When power fails, a hoist's load is held by one disc on the motor shaft, squeezed between a fixed steel plate and a steel armature. Six springs press with 262 N, and we need 4 N m.

The disc rides on a steel hub, 20 mm square with 3 mm corners, and must slide along it, so that both faces share the force. The hub covers 5.2 mm of the disc's width, from the plate's side. Sizes from the shaft's axis: the plate's bore has radius 15, the armature's radius 10. Three spacers, whose inner edges lie at radius 26.5, surround the disc. They are 11.1 mm long and hold the magnet off the plate; disc, armature (4.8 mm) and an air gap of 0.3 mm share that length. There is no adjuster: the disc is replaced when the gap reaches 0.5 mm.

It turns at 3,000 rpm, dry, in air up to 40 °C. Production is 4,000 a year.

The spacers fix the thickness: 11.1 − 4.8 − 0.3 = 6 mm. Any error goes straight into the air gap, so the disc is pressed hot from phenolic friction compound and then faced on both sides. The compound is lining and body in one, with nothing to bond or rivet.

The friction rings run from radius 18 to 26. With a friction of 0.35 they give 2 × 262 × 0.35 × 0.022 = 4.0 N m, at a pressure of only 262 / 1,106 mm² = 0.24 N/mm². The outside stays 0.5 mm clear of the spacers.

Inside the rings, both faces are sunk by 0.5 mm. Only 0.2 mm may wear away, so the middle never touches and the force stays at the full radius.

The square hole is 20.3 mm, with 0.6° of draft for the press tool, and slides on the hub. Each flat takes 4,000 / (4 × 4.7) = 213 N on 7 × (5.2 − 0.5) mm, or 6.5 N/mm² on average, which the compound bears without a metal insert.

The part in build123d (millimetres):

```python
"""Brake disc. Pressed from phenolic friction compound, and faced on both sides."""

from math import copysign
from build123d import *

DISC_T = 6
BRAKE_HUB = 20
LINING = (18, 26)
CUT = Mode.SUBTRACT


def turned(profile, at=Plane.XY, mode=Mode.ADD):
    """Revolves (radius, height) corners about the normal of one plane or several. A pair of points is an arc through the first; a third number rounds that corner."""
    with BuildSketch() as half:
        with BuildLine():
            here = profile[0][:2]
            for step in [*profile[1:], profile[0]]:
                if isinstance(step[0], tuple):
                    ThreePointArc(here, *step[:2])
                    here = step[1]
                else:
                    Line(here, step[:2])
                    here = step[:2]
        make_face()
        for corner in profile:
            if len(corner) > 2:
                fillet(half.vertices().sort_by_distance(corner[1] if isinstance(corner[0], tuple) else corner[:2])[0], corner[2])
    solid = revolve(Plane.XZ * half.sketch, Axis.Z, mode=Mode.PRIVATE).solid()
    add([solid.moved(plane.location) for plane in (at if isinstance(at, list) else [at])], mode=mode)


def prism(outline, start, end, at=Plane.XY, mode=Mode.ADD):
    extrude(at.offset(start) * outline, end - start, dir=at.z_dir, mode=mode)


def drafted(outline, start, end, angle, at=Plane.XY, mode=Mode.ADD, edge=0):
    """Prisms that widen toward end by the angle, with their edge at start rounded."""
    foot, forms = Plane(at.offset(start).origin, z_dir=at.z_dir * copysign(1, end - start)), []
    for face in outline.faces():
        with BuildPart() as form:
            prism(face, start, end, at)
            if angle:
                draft(form.faces().filter_by(at, reverse=True), foot, -angle)
            if edge:
                fillet(form.edges().group_by(Axis(foot.origin, foot.z_dir))[0], edge)
        forms.append(form.part)
    add(forms, mode=mode)


def rounded(w, h, r, centre=(0, 0)):
    with BuildSketch() as outline:
        with Locations(centre):
            RectangleRounded(w, h, r)
    return outline.sketch


def hub_square(play=0):
    return rounded(BRAKE_HUB + play, BRAKE_HUB + play, 3)


stock = 0

(inner, outer), low, top = LINING, -stock, DISC_T + stock
with BuildPart() as lining:
    turned([(0, 0.5), (inner - 1, 0.5), (inner + 2 * stock, low), (outer, low), (outer - 0.15, top), (inner + 2 * stock, top), (inner - 1, DISC_T - 0.5), (0, DISC_T - 0.5)])
    drafted(hub_square(0.3), DISC_T, 0, 0.6, mode=CUT)

result = lining.part
```
